- First winding of a flyback transformer that powers a meter: 150 turns, at most 0.04 A effective, switched at 66 kHz.
- Datum: centre of the coil, axis along z, mm.
- Bobbin: tube 6.5 square with 0.8 corner radii; flanges 11.2 square, 10 apart.
- Insulating tape and a second winding go on top and need 0.9 a side. The ferrite's outer legs are 11.6 apart.
- Ends go to two 1 mm pins at x ±4, y -6. Each pin is bare from z -7.8, where its 3.2 square plastic post ends, to the board at z -8.6.
- The ends must not be pinched by the posts or touch the ferrite, which fills y ±2.25 below the lower flange.

Current is small, so the wire is chosen for handling and fit. Enamelled copper of 0.18 mm has 0.025 mm² and carries at most 0.04/0.025 = 1.6 A/mm². At about 0.2 mm over the enamel, up to 50 turns fit in the 10 mm between the flanges. Three full layers would finish at the upper flange and leave the first end no room beside the lower one, so the 150 turns are spread over four layers of 37 or 38, some 0.8 mm high.

I allow 1 mm, so the winding is 8.5 mm square outside. Adding 0.9 mm a side for tape and the second winding gives 10.3 mm, which still clears the 11.6 mm between the ferrite legs.

It is wound straight onto the bobbin. Both ends leave beside the lower flange and pass over its edge at y -6. They run down at x ±2, just inside the posts, which start at x ±2.4. Each end is then wrapped on its pin directly under the post and soldered. That route stays at least 2.8 mm from the ferrite below the flange.

The model, in CadQuery:

```python
"""Primary winding."""

import cadquery as cq

PIN_D = 1
FLYBACK_PINS = (8, 12)
FLYBACK_Z = 8.6
BOBBIN_TUBE = 6.5
BOBBIN_H = 11.6
BOBBIN_T = 0.8
PIN_POST = 3.2
STANDOFF = 0.8
PRIMARY_W = 8.5
LEAD = 0.4
ON_FLOOR = (True, True, False)
inner = BOBBIN_TUBE
outer = PRIMARY_W
margin = 0
side = -1

half, x, y = BOBBIN_H / 2 - BOBBIN_T - margin, FLYBACK_PINS[0] / 2, side * FLYBACK_PINS[1] / 2
lead_x, wrap_z = x - PIN_POST / 2 - LEAD, STANDOFF - FLYBACK_Z - LEAD

leads = (
    cq.Workplane("XY", origin=(lead_x, y / 2, -half))
    .box(LEAD, abs(y) + LEAD, LEAD, centered=ON_FLOOR)
    .union(
        cq.Workplane("XY", origin=(lead_x, y, wrap_z))
        .box(LEAD, LEAD, -half - wrap_z, centered=ON_FLOOR)
    )
    .union(
        cq.Workplane("XY", origin=(lead_x, y, wrap_z))
        .box(x - lead_x, LEAD, LEAD, centered=(False, True, False))
    )
    .union(cq.Workplane("XY", origin=(x, y, wrap_z)).circle(PIN_D / 2 + LEAD).extrude(LEAD))
    .cut(cq.Workplane("XY", origin=(x, y, wrap_z)).circle(PIN_D / 2).extrude(LEAD))
    .mirror("YZ", union=True)
)

bore = (
    cq.Workplane("XY")
    .rect(inner, inner)
    .extrude(half, both=True)
    .edges("|Z")
    .fillet(BOBBIN_T + (inner - BOBBIN_TUBE) / 2)
)

result = (
    cq.Workplane("XY")
    .rect(outer, outer)
    .extrude(half, both=True)
    .edges("|Z")
    .fillet(BOBBIN_T + (outer - BOBBIN_TUBE) / 2)
    .union(leads)
    .cut(bore)
)
```
